- Carries the rear end of the roll axis of a drone's camera mount.
- Measured from that axis: the underside of a 2 mm tray is 33.6 mm above, with two 3.2 mm holes, 10 mm left and right of centre.
- A 5 mm journal enters from the front and runs in a 685 ball bearing, 5 × 11 × 5 mm. An M3 screw with a 7 mm washer holds it from behind.
- The camera's weight lies almost over this end: 20 N at rest, 40 N in a hard landing. Allow 40 N along the axis too.
- The axis rolls 30° each way.
- Outdoors, dry; 400 a year.

Nearly all of the camera hangs here, yet 40 N is little for aluminium. The block is therefore shaped by its bearing and screws, and what they don't need is cut away.

It is milled from 6 mm 6061-T6. That thickness holds the 5 mm bearing and a 1 mm lip, and leaves 1.5 mm on each side of the M3 threads in the top edge. The top is 30 mm wide for screws 20 mm apart. From there the sides taper to the bearing, with about 4.5 mm of metal round the seat.

A 14 mm hole between tray and bearing saves 2.5 g. Pushed along the axis with 40 N, the section beside it sees under 10 MPa.

The seat is bored to 11.02 mm for retaining compound, which leaves the bearing's play as it is. The 9.5 mm hole in the lip gives room for the end washer.

The part in CadQuery (millimetres):

```python
"""Rear hanger, drawn upside down: the roll axis is z, +y points down, the edge under the tray is y = -33.6, and the front face is z = 6."""

import cadquery as cq

M3 = 3
NUT_H = 2.4
LEAD_IN = 0.3
SHEET = 2
ARM = 10
ARM_Z = 270
HUB_UNDER = ARM_Z - ARM / 2 - SHEET
POST_H = 40
MOUNT_DAMPER = (10, 15)  # diameter and length of the rubber dampers from which the tray's cage hangs
CAGE_TOP = HUB_UNDER - NUT_H - MOUNT_DAMPER[1]
TRAY_Z = CAGE_TOP - 2 * SHEET - POST_H
ROLL_Z = 168
BLOCK_T = 6
EDGE_THREAD = 7
EDGE_DRILL = 8.5
HANGER_W, HANGER_SCREW_X, HANGER_END, HANGER_HOLE = 30, 10, 10, 14
PIVOT_BEARING = (5, 11, 5)
BEARING_LIP = 9.5
BOND_GAP = 0.02
BEARING_SEAT = PIVOT_BEARING[1] + BOND_GAP


def hanger_threads():
    return [((side * HANGER_SCREW_X, ROLL_Z - TRAY_Z, BLOCK_T / 2), (0, -1, 0)) for side in (-1, 1)]


def bearing_block(outline, edge_threads):
    """A plate with a bearing seat about z and tapped holes in its edges."""
    part = (
        cq.Workplane("XY")
        .placeSketch(outline)
        .extrude(BLOCK_T)
        .copyWorkplane(cq.Workplane("XY", origin=(0, 0, BLOCK_T)))
        .cboreHole(BEARING_LIP, BEARING_SEAT, PIVOT_BEARING[2])
        .faces(">Z")
        .edges(cq.selectors.RadiusNthSelector(0))
        .chamfer(LEAD_IN)
    )
    for at, outward in edge_threads:
        part = part.copyWorkplane(cq.Workplane(cq.Plane(origin=at, normal=outward))).cboreHole(
            M3 - 0.5, M3, EDGE_THREAD, depth=EDGE_DRILL
        )
    return part


top = ROLL_Z - TRAY_Z
outline = (
    cq.Sketch()
    .polygon(
        [
            (-HANGER_W / 2, top),
            (HANGER_W / 2, top),
            (HANGER_W / 2, top + 10),
            (HANGER_END - 2, HANGER_END),
            (2 - HANGER_END, HANGER_END),
            (-HANGER_W / 2, top + 10),
            (-HANGER_W / 2, top),
        ]
    )
    .vertices("not <Y")
    .fillet(7)
    .reset()
    .push([(0, top / 2)])
    .circle(HANGER_HOLE / 2, mode="s")
    .reset()
)

result = bearing_block(outline, hanger_threads())
```
